Two small parts are held to the drawer's rail of a slide by the same headed pin: a plastic release lever, which must sit tight, and a steel height adjuster, which must turn stiffly. Heights are from the drawer's face of the rail.

- Rail: steel 1.21 mm thick, with a 3.1 mm hole. The drawer's face has a countersink, 5.8 mm across and 0.7 mm deep, and nothing may stand proud of it.
- Lever: its seat for the head is at height 2.7, in a recess 5.8 mm across and 2.3 mm deep.
- Adjuster: a 0.76 mm plate on the rail, then an M3 wave washer of 0.5 mm strip, which must stay sprung.
- Load: up to 150 N sideways from the lever.
- Set from one side against a flat tool, without cracking the plastic.
- Dry rooms, 5 to 40 °C.
- 1,000,000 a year, two to a slide.

A million identical pins a year are cold headed from wire. C10C is soft enough to head and then to roll out at assembly, and zinc plating protects it.

The shank is 3.0 mm for the 3.1 mm hole. The tail is hollow, so it curls into the countersink with little force and ends flush at 5.0 mm across. The model shows it set, with 1.2 mm left of the 2.1 mm bore. The rolled rim, 0.7 mm deep, holds 7.2 mm³ of steel, which is 2.0 mm of tube at 3.6 mm², so 2.0 − 0.7 = 1.3 mm stands out of the rail before setting. The pin is therefore headed with a shank 2.7 + 1.3 = 4.0 mm long and a bore 1.2 + 1.3 = 2.5 mm deep. The head rests on the flat tool, which must fit inside the lever's 5.8 mm recess so as not to press on the plastic. The punch on the tail is flat but for a rounded point, which enters the bore and spreads the tail; a plain flat punch would crumple it. It clinches on steel, never on the plastic.

A grip of 2.7 mm suits both jobs. It meets the lever's seat, and over the adjuster it leaves 2.7 − 1.21 − 0.76 = 0.73 mm for the 0.5 mm washer, whose waves stay pressed. The head is 5.5 mm across and 0.8 mm high, and drops into the lever's recess.

Even through the hollow part, 3.6 mm² of steel carries the 150 N at 42 MPa.

The model, in FreeCAD:

```python
"""Rivet. As set: the hollow tail is rolled out into a countersink at z = 0."""

import FreeCAD as App
import Part
from FreeCAD import Vector

CLINCH_D, BORE_D, SINK_D = 5, 2.1, 5.8
RIVET_D, RIVET_HOLE, HEAD_D, HEAD_H, BORE_H, SINK_H = 3, 3.1, 5.5, 0.8, 1.2, 0.7
GRIP = 2.7
grip = GRIP


def quarter_arc(start, end, centre):
    """Quarter circle from start to end about centre."""
    radius = (start - centre).Length
    middle = centre + ((start - centre) + (end - centre)).normalize() * radius
    return Part.Arc(start, middle, end).toShape()


rim = SINK_H * (SINK_D - CLINCH_D) / (SINK_D - RIVET_HOLE)

bore_top = Vector(0, 0, BORE_H)
roll_start = Vector(BORE_D / 2, 0, SINK_H)
roll_end = Vector(BORE_D / 2 + SINK_H, 0, 0)
clinch_start = Vector(CLINCH_D / 2 - 0.2, 0, 0)
clinch_end = Vector(CLINCH_D / 2, 0, 0.2)
head_start = Vector(HEAD_D / 2, 0, grip + HEAD_H - 0.2)
head_end = Vector(HEAD_D / 2 - 0.2, 0, grip + HEAD_H)

profile = Part.Wire([
    Part.makePolygon([bore_top, Vector(BORE_D / 2, 0, BORE_H), roll_start]),
    quarter_arc(roll_start, roll_end, Vector(roll_end.x, 0, roll_start.z)),
    Part.makeLine(roll_end, clinch_start),
    quarter_arc(clinch_start, clinch_end, Vector(clinch_start.x, 0, clinch_end.z)),
    Part.makePolygon([
        clinch_end,
        Vector(CLINCH_D / 2, 0, rim),
        Vector(RIVET_HOLE / 2, 0, SINK_H),
        Vector(RIVET_D / 2, 0, SINK_H),
        Vector(RIVET_D / 2, 0, grip),
        Vector(HEAD_D / 2, 0, grip),
        head_start,
    ]),
    quarter_arc(head_start, head_end, Vector(head_end.x, 0, head_start.z)),
    Part.makePolygon([head_end, Vector(0, 0, grip + HEAD_H), bore_top]),
])
rivet = Part.Face(profile).revolve(Vector(0, 0, 0), Vector(0, 0, 1), 360)

result = rivet
Part.show(result)
```
